This is the sliding finger of a switch presser: it carries the tip outside the box and is driven up and down inside. Datum: the drive pinion's axis, in mm.

- Pinion: 18 teeth, module 0.5, 20 degrees, from 1.5 left to 4.0 right of the middle plane. A wall stands 3.75 ahead of its axis, with a cove of radius 0.5 where it meets the guide's left side.
- Guide: a channel 7.5 wide, with a groove each side 7.15 to 8.55 ahead, floors ±5.5 from the middle. The grooves run from 15.6 below to 13.6 above.
- Housing: wall 9.45 to 10.85 ahead, with a slot 8.2 wide from 0 to 15.4 high. The arm goes out through it from inside.
- Tip: axis 19.6 ahead. Its seat travels from 10.6 below to 1.4 above. It slides in from the right: neck 2.8 wide, T-head 4.4 wide and 1.15 thick, with a sprung nose to be caught.

At stall the tip pushes up with 26 N and the pinion delivers 47 N. Greased, -10 to 45 °C. 200,000 yearly.

The stroke is 12 mm and the slot 15.4, which leaves 3 mm for the beam and 0.2 at each end. Beam, head and rack are one injection moulding in acetal, which slides well, and no joint sits at the highly bent root. The beam is 7.2 mm wide, with a 1.2 mm radius under its root: 26 N x 10 mm on 9.6 mm³ is 27 MPa, against a yield of about 65.

The head is 13.8 mm high, so it passes the slot. An oval pocket cores it out. Below that a T-slot takes the tip from the right, and a pip 0.25 mm high in its roof catches the nose. The T runs through from side to side; the slot for the neck ends 1.4 mm left of the middle, and stops the tip there.

Two wings, 16.2 mm long and 1.2 thick, run with 0.1 mm of play a side and stay fully in the grooves. The rack has 11 teeth with rounded roots. The mould parts on the middle plane, and its right half carries the cores of the oval pocket and of the T-slot up to the pip's crest. If the T-slot ended at a left wall, 0.9 mm thick, its core could not be pulled: its end behind the pip would be 1.2 mm high and the gap under the pip is 0.95, and a stretch of 26% is far more than acetal stands. So the T-slot runs on through the head's left side at its full 4.8 x 1.2 mm, and a core in the left half forms the pip's far side and meets the right one at its crest.

The model, in CadQuery:

```python
"""Arm. x runs to the rear, y up from the arm's top, and z to the right from the middle plane.

The pinion's axis lies at x = -6.4, and at y = -3.2 with the arm down to -15.2 with the arm up.
"""

import cadquery as cq
from math import pi, radians, tan

CUBE = 34.5
WALL = 1.4
DRAFT = 0.6
LEAD_IN = 0.3
HALF = CUBE / 2
FRONT = WALL - HALF
ARM_W, BEAM_H, BEAM_END = 7.2, 3, -13
HEAD_L, HEAD_H, REACH = 7.6, 13.8, 26
ARM_CORNER_R, ARM_EDGE_R, ARM_CROOK_R = 1.2, 1, 0.6
OVAL_W, OVAL_H, OVAL_Z, OVAL_EDGE_R, OVAL_FLOOR = 3.3, 7, -6.3, 0.3, 1.2
TEE_W, TEE_H, NECK_H = 4.8, 1.2, 1  # T-slot for the tip
WING_TOP, WING_T = 1.8, 1.2
WING_SPAN, SLIDER_H = 10.8, 18
BEAM_ROOT_R = 1.2  # under the beam's root, where the push bends it most
GUIDE_PLAY, GUIDE_LIP = 0.1, 0.9  # the wings run in the two grooves of the guide
RACK_TEETH, RACK_FIRST = 11, 1.5
WING_Y = FRONT + GUIDE_LIP + GUIDE_PLAY
STEM_D = 2.8
NECK_PLAY = 0.1
PIP_X, PIP_R, PIP_H, PIP_L = -1.5, 1, 0.25, 3  # across the T-slot's roof: it bends the tip's sprung nose with 6 N, and the ridge on that nose clicks in behind it
TEE_ROOF = NECK_H + TEE_H
RACK_MODULE = 0.5
PRESSURE_ANGLE = 20
DEDENDUM, ROOT_R, BACKLASH = 1.25, 0.35, 0.2  # in modules
OUTPUT_TEETH = (28, 18)
TOOTH_LEAD = 0.2
OUTPUT_AXIS = cq.Vector(-6.4, 0)
RACK_PITCH = pi * RACK_MODULE
PINION_R = RACK_MODULE * OUTPUT_TEETH[1] / 2
RACK_ROOT = OUTPUT_AXIS.x - PINION_R - DEDENDUM * RACK_MODULE


def tee_slot():
    """The T-slot under the arm's head: the T runs through from side to side, and its neck is open to the right."""
    tee = cq.Workplane(origin=(-REACH, NECK_H - HEAD_H, 0)).box(
        TEE_W, TEE_H, ARM_W + 2 * LEAD_IN, centered=(True, False, True)
    )  # a core from each side; they meet at the pip's crest
    neck = cq.Workplane(origin=(-REACH, -HEAD_H - LEAD_IN, -STEM_D / 2)).box(
        STEM_D + NECK_PLAY, NECK_H + LEAD_IN, ARM_W, centered=(True, False, False)
    )
    pip = (
        cq.Workplane("YZ", origin=(-REACH - PIP_L / 2, TEE_ROOF - HEAD_H + PIP_R - PIP_H, PIP_X))
        .circle(PIP_R)
        .extrude(PIP_L)
    )
    return tee.union(neck).cut(pip)


def oval_pocket():
    """The pocket that cores out the arm's head from the right."""
    return (
        cq.Workplane(origin=(-REACH, OVAL_Z, ARM_W / 2))
        .slot2D(OVAL_H, OVAL_W, 90)
        .extrude(OVAL_FLOOR - ARM_W, taper=DRAFT)
    )


nose, crook = -REACH - HEAD_L / 2, -REACH + HEAD_L / 2
flank = tan(radians(PRESSURE_ANGLE))
tooth_h = RACK_MODULE * (1 + DEDENDUM)
tooth_root = RACK_MODULE * (pi / 2 - BACKLASH / 2 + 2 * DEDENDUM * flank)
tooth_tip = tooth_root - 2 * tooth_h * flank

# beam and head; the beam's rounded edges follow its root down into the slider
side_view = (
    cq.Sketch()
    .polygon([
        (nose, -HEAD_H),
        (crook, -HEAD_H),
        (crook, -BEAM_H),
        (WING_Y, -BEAM_H),
        (WING_Y, -2 * BEAM_H),
        (BEAM_END, -2 * BEAM_H),
        (BEAM_END, 0),
        (nose, 0),
        (nose, -HEAD_H),
    ])
    .vertices("<X or <Y")
    .fillet(ARM_CORNER_R)
    .reset()
    .vertices(cq.selectors.NearestToPointSelector((crook, -BEAM_H, 0)))
    .fillet(ARM_CROOK_R)
    .reset()
    .vertices(cq.selectors.NearestToPointSelector((WING_Y, -BEAM_H, 0)))
    .fillet(BEAM_ROOT_R)
    .reset()
)
arm = (
    cq.Workplane()
    .placeSketch(side_view)
    .extrude(ARM_W / 2, both=True, taper=DRAFT)
    .faces("<Z or >Z")
    .edges()
    .filter(lambda edge: edge.Center().x < BEAM_END - 1)
    .fillet(ARM_EDGE_R)
    .cut(oval_pocket())
)
oval_rim = arm.faces(">Z").val().innerWires()[0]
arm = arm.newObject(oval_rim.Edges()).fillet(OVAL_EDGE_R).cut(tee_slot())

# slider with its two wings
outline = [(RACK_ROOT, -SLIDER_H), (WING_Y, -SLIDER_H), (WING_Y, tooth_root / 2 - RACK_FIRST)]
for k in range(RACK_TEETH):  # rack
    y = -RACK_FIRST - k * RACK_PITCH
    outline += [
        (RACK_ROOT, y + tooth_root / 2),
        (RACK_ROOT + tooth_h, y + tooth_tip / 2),
        (RACK_ROOT + tooth_h, y - tooth_tip / 2),
        (RACK_ROOT, y - tooth_root / 2),
    ]
slider = (
    cq.Sketch()
    .polygon([*outline, outline[0]])
    .vertices(cq.selectors.BoxSelector(
        (RACK_ROOT - 0.1, 0.1 - SLIDER_H, -1), (RACK_ROOT + 0.1, -RACK_FIRST, 1)
    ))
    .fillet(ROOT_R * RACK_MODULE)
    .reset()
)
arm = (
    arm.union(cq.Workplane().placeSketch(slider).extrude(ARM_W / 2, both=True))
    .edges(">X")
    .edges("<Z")
    .chamfer(LEAD_IN)  # the teeth's left ends clear the cove in the guide
)
wings = (
    cq.Workplane(origin=(WING_Y, -SLIDER_H, 0))
    .box(WING_T, SLIDER_H - WING_TOP, WING_SPAN, centered=(False, False, True))
    .edges("|Z")
    .fillet(LEAD_IN)
    .faces("<Z or >Z")
    .edges()
    .chamfer(TOOTH_LEAD)
)

result = arm.union(wings)
```
